Design the moving piece of a vertical axis that carries a small motor, 300 a year. Origin: middle of the carriage's front face, x right, y up, z forward.

- Carriage: four M3 at x ±7.5, y ±5.
- Motor: 20 mm square, shaft down at x 0, z 15, mounting face at y -20; 15 mm pilot, four M2 on a 16 mm square.
- Belt clamp behind you: one M3 at x 17.5, y -2.
- Balance spring, 4.5 mm outside, running up from y -16.5 at x 0, z 2.5, to a fixed post. It hooks onto your part and pulls up to 1.6 N.
- Lower stop: a fixed screw head, 5.5 mm across, reaching from z -0.5 to 2.5. At the lowest position it is centred at x 18.5, y -14.2, and you land on it. Nothing else may touch it.

If the nozzle hits something, 27 N pushes up along the shaft. Keep it light.

One leg on the carriage and one under the motor make an angle, so I start from sawn 6063 angle, 2 mm thick, and mill both legs.

The back runs from y -22 to 8. On the right it widens to x 20.5 to reach the clamp's screw. Below y -11.5 it steps in to x 15, which passes the stop screw's head with 0.75 mm to spare until the step lands on it.

The spring needs z 0.25 to 4.75, between the carriage and the motor at z 5, so it cannot lie in front of the back. It lies in a slot 6 mm wide, open at the top, and hooks into a 1.5 mm hole under the slot's end.

The foot reaches 27 mm forward, 2 mm past the motor. A hit of 27 N acts 14 mm from the back's middle. Across the slot 20.5 mm of metal remains, so the stress is about 28 MPa, low for this alloy.

The part in FreeCAD (millimetres):

```python
"""Z slide. Angle 30 x 27 x 2, about the middle of the Z carriage's front face; its foot carries the nozzle motor, and the Z spring lies in its slot."""

import FreeCAD as App
import Part
from FreeCAD import Vector

M2_CLEAR = 2.4
M3_CLEAR = 3.4
GUIDE_HOLES = (10, 15)
NEMA8 = dict(holes=16, pilot=15)
PILOT_PLAY = 0.2
WALL = 2
Z_RAIL_X = -18.5
Z_CARRIAGE, Z_CLAMP_AT = -19, -19
SLIDE_H, SLIDE_DROP, SLIDE_FOOT, SLIDE_HALF, SLIDE_TAB, NOZZLE_OUT, SLIDE_R = 30, 22, 27, 11.5, 20.5, 15, 2
SLIDE_EDGE, SLIDE_TAB_DROP = 15, 11.5  # the slide passes beside the lower stop's screw until the clamp's tab lands on it
SPRING_SLOT = 6
SPRING_SLOT_R = 1.6
SPRING_SEAT = -16.5
SPRING_HOLE = 1.5
SPRING_WEB = 1.25
Z_CLAMP_SCREW = (2, -1)


def block(x, y, z):
    """A box between three pairs of limits."""
    return Part.makeBox(abs(x[1] - x[0]), abs(y[1] - y[0]), abs(z[1] - z[0]), Vector(min(x), min(y), min(z)))


def both(size):
    return -size / 2, size / 2


def grid(x, y, about=(0, 0)):
    """Four places, or two if one pitch is 0."""
    return [(about[0] + u, about[1] + v) for u in sorted(set(both(x))) for v in sorted(set(both(y)))]


def edges_at(shape, point):
    """The edges whose middle is at a point."""
    return [e for e in shape.Edges if e.CenterOfMass.distanceToPoint(point) < 1e-3]


SLIDE_CLAMP_HOLE = (Z_CLAMP_SCREW[1] - Z_RAIL_X, Z_CLAMP_AT - Z_CLAMP_SCREW[0] - Z_CARRIAGE)
SLIDE_HOOK_HOLE = (0, SPRING_SEAT - SPRING_WEB - SPRING_HOLE / 2)

top = SLIDE_H - SLIDE_DROP
outline = [(-SLIDE_HALF, -SLIDE_DROP), (SLIDE_EDGE, -SLIDE_DROP), (SLIDE_EDGE, -SLIDE_TAB_DROP), (SLIDE_TAB, -SLIDE_TAB_DROP), (SLIDE_TAB, top),
           (-SLIDE_HALF, top), (-SLIDE_HALF, -SLIDE_DROP)]
back = Part.Face(Part.makePolygon([Vector(x, y, 0) for x, y in outline])).extrude(Vector(0, 0, WALL))
back = back.makeFillet(SLIDE_R, edges_at(back, Vector(SLIDE_EDGE, -SLIDE_TAB_DROP, WALL / 2)))

slot = block(both(SPRING_SLOT), (SPRING_SEAT, 2 * top - SPRING_SEAT), (0, WALL))
slot = slot.makeFillet(SPRING_SLOT_R, [e for e in slot.Edges if abs(e.CenterOfMass.z - WALL / 2) < 1e-3])
hook_hole = Part.makeCylinder(SPRING_HOLE / 2, WALL, Vector(*SLIDE_HOOK_HOLE, 0))
back = back.cut(slot).cut(hook_hole)

foot = block((-SLIDE_HALF, SLIDE_HALF), (-SLIDE_DROP, WALL - SLIDE_DROP), (0, SLIDE_FOOT))
slide = back.fuse(foot).removeSplitter()
slide = slide.makeFillet(SLIDE_R, edges_at(slide, Vector(SLIDE_HALF, WALL / 2 - SLIDE_DROP, WALL)))

holes = [Part.makeCylinder(M3_CLEAR / 2, WALL, Vector(x, y, 0)) for x, y in grid(*GUIDE_HOLES[::-1]) + [SLIDE_CLAMP_HOLE]]
holes.append(Part.makeCylinder((NEMA8["pilot"] + PILOT_PLAY) / 2, WALL, Vector(0, -SLIDE_DROP, NOZZLE_OUT), Vector(0, 1, 0)))  # NEMA 8 face
for x, z in grid(NEMA8["holes"], NEMA8["holes"], (0, NOZZLE_OUT)):
    holes.append(Part.makeCylinder(M2_CLEAR / 2, WALL, Vector(x, -SLIDE_DROP, z), Vector(0, 1, 0)))

result = slide.cut(holes).removeSplitter()
Part.show(result)
```
